Design the toothed pulley for the press's main motor: 4 kW at 1,440 rpm, 26.5 N m, and one and a half times that for short peaks. The driven pulley has 48 teeth and must turn at 1,200 rpm.

Distances run outward from the shoulder of the motor's shaft:
- **Shaft:** 28 mm across and 59.5 mm long, with a key 8 mm wide and 45 mm long, centred at 30 and standing 3 mm proud. An M10 screw with a 46 mm washer closes the end.
- **Belt:** HTD 8M, 30 mm wide, 1,040 mm long, with its middle at 36.
- **Guide flanges:** two loose rings, 80 mm bore and 5 mm thick, are pressed on, one on each side of the belt. Only they keep the belt on track, as the driven pulley is plain.

It runs dry behind a guard, in a room with fine powder. 40 a year.

The speeds fix the teeth: 48 × 1,200 / 1,440 = 40, which makes the pulley 100.5 mm across. It is turned from C45, its grooves are milled to the HTD 8M form and the keyway is broached. Blackening is enough in a dry room.

- **Length:** 60 mm, half a millimetre more than the shaft, so the end washer clamps the pulley and not the shaft.
- **Toothed face:** from 18 to 54 mm, centred on the belt. It leaves 3 mm beside each edge, so the belt does not rub on both flanges at once.
- **Flange seats:** 80.08 mm, a press fit for the 80 mm rings. The grooves go down to 93.3 mm, so each ring still has a shoulder of 6.6 mm behind it at every groove.
- **Key:** at the peak of 40 N m it pushes with 40 / 0.014 = 2.9 kN. On 37 × 3 mm that is 26 MPa, little for this steel.

The model, in FreeCAD:

```python
"""Motor pulley."""

import math
import FreeCAD as App
import Part
from FreeCAD import Vector


def sin(angle):
    return math.sin(math.radians(angle))


def cos(angle):
    return math.cos(math.radians(angle))


BELT_FACE = (18, 54)
GROOVE_DEEP, GROOVE_ROOT, GROOVE_FLARE, GROOVE_TIP = 3.6, 2.63, 7, 1  # HTD 8M, ISO 13050: depth, root radius, flank angle, tip radius
MOTOR_SHAFT_D = 28
PULLEY_L = 60
MOTOR_TEETH = 40
BELT_PITCH = 8
FLANGE_BORE = 80
Z_AXIS = Vector(0, 0, 1)


KEYS = {12: (4, 4, 2.5), 28: (8, 7, 4), 35: (10, 8, 5), 60: (18, 11, 7), 65: (18, 11, 7), 80: (22, 14, 9), 85: (22, 14, 9)}  # DIN 6885: width, height, depth


def keyway(d, z0, z1):
    width, height, depth = KEYS[d]
    return Part.makeBox(d / 2 - depth + height + 0.3, width, z1 - z0, Vector(0, -width / 2, z0))


def pulley_r(count):
    return (count * BELT_PITCH / math.pi - 1.37) / 2  # HTD 8M


def mirrored(point):
    return Vector(point.x, -point.y, point.z)


def belt_groove(count):
    """The groove on +x: a round root, flared flanks and rounded tips, then the land up to the next groove."""
    rim = pulley_r(count)
    apex, floor = rim - GROOVE_DEEP + GROOVE_ROOT - GROOVE_ROOT / sin(GROOVE_FLARE), rim - GROOVE_DEEP
    flank = math.sqrt((rim - GROOVE_TIP) ** 2 - (GROOVE_TIP - apex * sin(GROOVE_FLARE)) ** 2) - apex * cos(GROOVE_FLARE)
    top = Vector(apex + flank * cos(GROOVE_FLARE), flank * sin(GROOVE_FLARE), 0)
    centre = top + Vector(-sin(GROOVE_FLARE), cos(GROOVE_FLARE), 0) * GROOVE_TIP
    tip = Vector(centre).normalize() * rim
    middle = centre + (top + tip - centre * 2).normalize() * GROOVE_TIP
    foot = Vector(floor + GROOVE_ROOT * (1 - sin(GROOVE_FLARE)), GROOVE_ROOT * cos(GROOVE_FLARE), 0)
    land = Vector(rim * cos(180 / count), rim * sin(180 / count), 0)
    next_tip = App.Rotation(Z_AXIS, 360 / count).multVec(mirrored(tip))
    curves = [
        Part.Arc(mirrored(tip), mirrored(middle), mirrored(top)),
        Part.LineSegment(mirrored(top), mirrored(foot)),
        Part.Arc(mirrored(foot), Vector(floor, 0, 0), foot),
        Part.LineSegment(foot, top),
        Part.Arc(top, middle, tip),
        Part.Arc(tip, land, next_tip),
    ]
    return [curve.toShape() for curve in curves]


count = MOTOR_TEETH
shaft = MOTOR_SHAFT_D
hub = FLANGE_BORE + 0.08

# Toothed rim
groove = belt_groove(count)
edges = [e.rotated(Vector(0, 0, 0), Z_AXIS, i * 360 / count) for i in range(count) for e in groove]
teeth = Part.Face(Part.Wire(edges)).extrude(Vector(0, 0, BELT_FACE[1] - BELT_FACE[0]))
teeth.translate(Vector(0, 0, BELT_FACE[0]))

# Hub and bore, with chamfered ends
pulley = Part.makeCylinder(hub / 2, PULLEY_L).fuse(teeth).removeSplitter()
pulley = pulley.cut(Part.makeCylinder(shaft / 2, PULLEY_L))
ends = [e for e in pulley.Edges if min(abs(e.CenterOfMass.z), abs(e.CenterOfMass.z - PULLEY_L)) < 0.001]
pulley = pulley.makeChamfer(1, ends)

pulley = pulley.cut(keyway(shaft, 0, PULLEY_L))

result = pulley
Part.show(result)
```
